Two arms hold the tilting head of a table tennis launcher over its turntable; this is the one on the far side. Origin: the turntable's axis, its flat top, and the head's middle plane. The arm stands on that top, where M4 screws come up 12 mm behind and 14 mm in front of the axis, 36.9 mm out, into lock nuts 7 mm across flats that no spanner can hold. An M6 pivot crosses it 80 mm forward and 81 mm up. A 20 mm friction washer presses on its inner face at 33 mm, and the outer face may lie no further out than 43 mm. The head's peg lies straight ahead of the pivot when the head is level, 14 to 18 mm from it and 40° wide. It reaches out to 38 mm and has to be stopped at 20° down and 40° up. Its share of weight and a hand's push is 15 N, 104 mm beyond the pivot. Yearly quantity 3,000.

Glass-filled nylon is stiff enough for a slim arm, and moulding puts the stops and nut seats in for nothing. The arm uses the full 10 mm between its faces as a shallow tray, open toward the head, with 2.5 mm walls and two cross ribs.

The forward load meets the skin edge-on. It is worst just below the round end at the pivot, where the arm is about 28 mm wide: 15 × 125 = 1,875 N mm over 2.5 × 28² / 6 = 327 mm³ gives 5.7 MPa, without counting the rims.

The sole is 3.5 mm thick and drilled for the screws. Behind it the corner stays square, and the skin lies 0.1 mm from each nut's flat, which keeps the nut from turning.

Round the pivot, a 21 mm boss comes flush with the inner face to back the friction washer. Beyond it, two ribs stand in the peg's path. They begin 20° past each end of the tilt, which is half the peg's width, so the head stops at 20° down and 40° up.

CAD program (OpenSCAD, mm):

```openscad
// Far arm.
//
// x runs forward from the turntable's axis and y up from the floor, with the turntable's top at y = 881.
// The finished arm lies on the -z side of the head's middle plane.

$fn = 96;
eps = 0.01;

WALL = 2.5;
THIN_WALL = 2;
FINE_DRAFT = 0.6;
CORNER_R = WALL / 2;  // inside, where the walls of a moulding meet
THIN_CORNER_R = THIN_WALL / 2;
SCREW_CLEAR = 4.5;
TURRET_TOP = 881;
PIVOT = [80, 962];
TILT_RANGE = [-20, 40];  // down for serves and backspin, up for lobs
ARM_IN = 33;
ARM_OUT = 43;
ARM_FOOT = [-29, 25];
ARM_KNEE = [69, 943];
ARM_EYE_R = 22.5;
ARM_SOLE = 3.5;
ARM_RIBS = [[20, 905], [42, 927]];
ARM_RIB_WIDTH = 1.8;
ARM_SCREWS = [-12, 14];
ARM_SCREW_Y = 36.9;
TILT_PEG_HALF_ANGLE = 20;
FRICTION_D = 20;

skin = ARM_OUT - WALL;

function lean(height, draft = FINE_DRAFT) = abs(height) * tan(draft);

function polar(radius, angle, centre = [0, 0]) = centre + radius * [cos(angle), sin(angle)];

function reverse(list) = [for (i = [len(list) - 1 : -1 : 0]) list[i]];

function tangent_point(point, centre, radius, side) =
    let (d = point - centre)
    polar(radius, atan2(d[1], d[0]) + side * acos(radius / norm(d)), centre);

// Fillet from a leaning wall to the floor at z, where their corner is at x; the room is on the given side.
function root_arc(x, z, r, draft, side = 1, steps = 12) = [
    for (i = [0 : steps])
        let (a = 180 - draft - (90 - draft) * i / steps)
        [x + side * (r / cos(draft) - r * tan(draft) + r * cos(a)), z - r + r * sin(a)]
];

// A convex outline raised through steps of [inset, z].
module raise_outline(steps) {
    low = min([for (step = steps) step[1]]);
    hull()
        for (step = steps)
            translate([0, 0, step[1] - (step[1] > low ? eps : 0)])
                linear_extrude(eps)
                    offset(delta = -step[0])
                        children();
}

// The straight part of the arm; its front end lies within the eye.
module arm_flank() {
    rear = [ARM_FOOT[0], TURRET_TOP];
    front = [ARM_FOOT[1], TURRET_TOP];
    polygon([
        rear,
        front,
        front + 1.5 * (ARM_KNEE - front),
        tangent_point(rear, PIVOT, ARM_EYE_R - 0.2, -1)
    ]);
}

// The arm's whole outline, raised through steps of [inset, z] from the lowest up.
module arm_block(steps) {
    raise_outline(steps) arm_flank();
    translate(PIVOT)
        rotate_extrude()
            polygon(concat(
                [[0, steps[0][1]]],
                [for (step = steps) [ARM_EYE_R - step[0], step[1]]],
                [[0, steps[len(steps) - 1][1]]]
            ));
}

// Its corner at the sole stays square, and keeps the nuts from turning.
module room() {
    sole = TURRET_TOP + ARM_SOLE;
    difference() {
        arm_block(concat(
            [[WALL, ARM_IN - eps]],
            root_arc(WALL + lean(skin - ARM_IN), skin, CORNER_R, FINE_DRAFT)
        ));
        translate([ARM_FOOT[0], 0, 0])
            rotate([90, 0, 90])
                linear_extrude(ARM_FOOT[1] - ARM_FOOT[0] + 10)
                    polygon([
                        [TURRET_TOP, ARM_IN - 1],
                        [sole - lean(1), ARM_IN - 1],
                        [sole + lean(ARM_OUT - ARM_IN), ARM_OUT],
                        [TURRET_TOP, ARM_OUT]
                    ]);
    }
}

// A round post, which runs into the wall at its root with a fillet.
module friction_post() {
    tip = (FRICTION_D + 1) / 2;
    foot = tip + lean(skin - ARM_IN);
    toe = foot + CORNER_R + 0.1;
    translate(PIVOT)
        rotate_extrude()
            polygon(concat(
                [[0, skin + 0.5], [0, ARM_IN], [tip, ARM_IN]],
                root_arc(foot, skin, CORNER_R, FINE_DRAFT),
                [[toe, skin], [toe, skin + 0.5]]
            ));
}

module friction_groove() {
    draft = atan(0.2 / (skin - ARM_IN));
    translate(PIVOT)
        rotate_extrude()
            polygon(concat(
                [[5.5, ARM_IN - eps]],
                root_arc(5.7, skin, THIN_CORNER_R, draft),
                reverse(root_arc(FRICTION_D / 2 - 2, skin, THIN_CORNER_R, draft, -1)),
                [[FRICTION_D / 2 - 1.8, ARM_IN - eps]]
            ));
}

// A rib that stops the head's peg, between the friction post and the rim.
module tilt_stop(angle, side) {
    a0 = angle + side * TILT_PEG_HALF_ANGLE;
    a1 = a0 + side * 13;
    r0 = FRICTION_D / 2 - 0.5;
    r1 = ARM_EYE_R - 1.5;
    raise_outline([[0, skin + 0.5], [lean(skin + 0.5 - ARM_IN), ARM_IN]])
        polygon([
            polar(r0, a0, PIVOT),
            polar(r1, a0, PIVOT),
            polar(r1, a1, PIVOT),
            polar(r0, a1, PIVOT)
        ]);
}

// Ribs that run into the skin with a fillet, and end within the arm's walls.
module ribs() {
    tip = ARM_IN + 0.5;
    half = concat(
        [[ARM_RIB_WIDTH / 2 - lean(skin - tip), tip]],
        root_arc(ARM_RIB_WIDTH / 2, skin, THIN_CORNER_R, FINE_DRAFT),
        [[ARM_RIB_WIDTH / 2 + CORNER_R, skin + 0.5]]
    );
    intersection() {
        for (spot = ARM_RIBS)
            translate(spot)
                rotate(-40)
                    rotate([90, 0, 90])
                        linear_extrude(4 * ARM_EYE_R, center = true)
                            polygon(concat(half, reverse([for (p = half) [-p[0], p[1]]])));
        arm_block([[WALL - 0.5, ARM_IN], [WALL - 0.5, ARM_OUT - 1]]);
    }
}

module pivot_hole() {
    translate([PIVOT[0], PIVOT[1], ARM_IN - eps])
        cylinder(h = ARM_OUT - ARM_IN + 2 * eps, r1 = 6.2 / 2, r2 = 6.2 / 2 + lean(ARM_OUT - ARM_IN));
}

module sole_holes() {
    for (x = ARM_SCREWS)
        translate([x, TURRET_TOP - eps, ARM_SCREW_Y])
            rotate([-90, 0, 0])
                cylinder(h = ARM_SOLE + 2 + eps, d = SCREW_CLEAR);
}

module near_arm() {
    difference() {
        union() {
            difference() {
                union() {
                    difference() {
                        arm_block([[0, ARM_IN], [lean(ARM_OUT - ARM_IN), ARM_OUT]]);
                        room();
                    }
                    friction_post();
                }
                friction_groove();
            }
            tilt_stop(TILT_RANGE[0], -1);
            tilt_stop(TILT_RANGE[1], 1);
            ribs();
        }
        pivot_hole();
        sole_holes();
    }
}

mirror([0, 0, 1]) near_arm();
```
